A bought gripper has to hang under a bought lifting cylinder, and their threads don't match. Seen from above, with the common centre as datum:
- The lift's end plate is 60 x 26 mm, with M4 threads at (-24, -9.5) and (24, 9.5), open downward.
- The gripper's body is 34 x 22 mm, with two M4 threads at (±10, 0) in its top, 8 mm deep. Lower down it has a guide 60 mm wide and 11 mm deep. Two elbow air fittings, screwed into its left side 8 and 26 mm below the top, reach forward under the lift's thread at (-24, -9.5).
- At most 14 mm may lie between the two, to keep the fingers clear of the pedestal.
- Payload 0.2 kg. If the gripper snags, the lift pulls up with 150 N.
- The gripper must come off together with this part while the lift stays mounted.

20 a year, dry room.

A flat plate with two screws from each side joins the two patterns. The gripper's screws go in from above before the plate is offered up; the lift's go in from below. Those lie outside the gripper's body, with 3.1 mm between it and the counterbores, and a key passes beside the guide. On the left the two air fittings would stop it: they go in after the lift's screws and come out before them. So gripper and plate come off as one.

Ten millimetres of thickness holds a 4.4 mm counterbore, which hides the M4 head, and leaves 5.6 mm under it. An M4 x 12 then has 6.4 mm in the thread. At 62 x 30 mm the plate keeps at least 1.6 mm outside each counterbore.

If the gripper snags, 75 N on each side bends the plate over 14 mm: 1,050 N mm on about 370 mm³ beside a counterbore, or 2.8 MPa. In 6061 it weighs 47 g, which the lift won't notice. It is milled from flat bar and anodised.

CAD program (CadQuery, mm):

```python
"""Gripper adapter."""

import cadquery as cq

CLEAR = {2: 2.4, 3: 3.4, 4: 4.5, 5: 5.5, 6: 6.6, 8: 9}
SINK = {2: 4.3, 3: 6.2, 4: 7.8, 5: 9.5, 6: 11}
YOKE_BOLTS = [(-24, -9.5), (24, 9.5)]
ADAPTER_L, ADAPTER_D, ADAPTER_T, GRIPPER_BOLT_X = 62, 30, 10, 10


def make_gripper_adapter():
    return (
        cq.Workplane("XY")
        .box(ADAPTER_L, ADAPTER_D, ADAPTER_T, centered=(True, True, False))
        # gripper bolts, heads sunk in the top
        .faces(">Z")
        .workplane(origin=(0, 0, 0))
        .pushPoints([(s * GRIPPER_BOLT_X, 0) for s in (-1, 1)])
        .cboreHole(CLEAR[4], SINK[4], 4.4)
        # yoke bolts, heads sunk in the underside, where y runs the other way
        .faces("<Z")
        .workplane(origin=(0, 0, 0))
        .pushPoints([(x, -y) for x, y in YOKE_BOLTS])
        .cboreHole(CLEAR[4], SINK[4], 4.4)
    )


result = make_gripper_adapter()
```
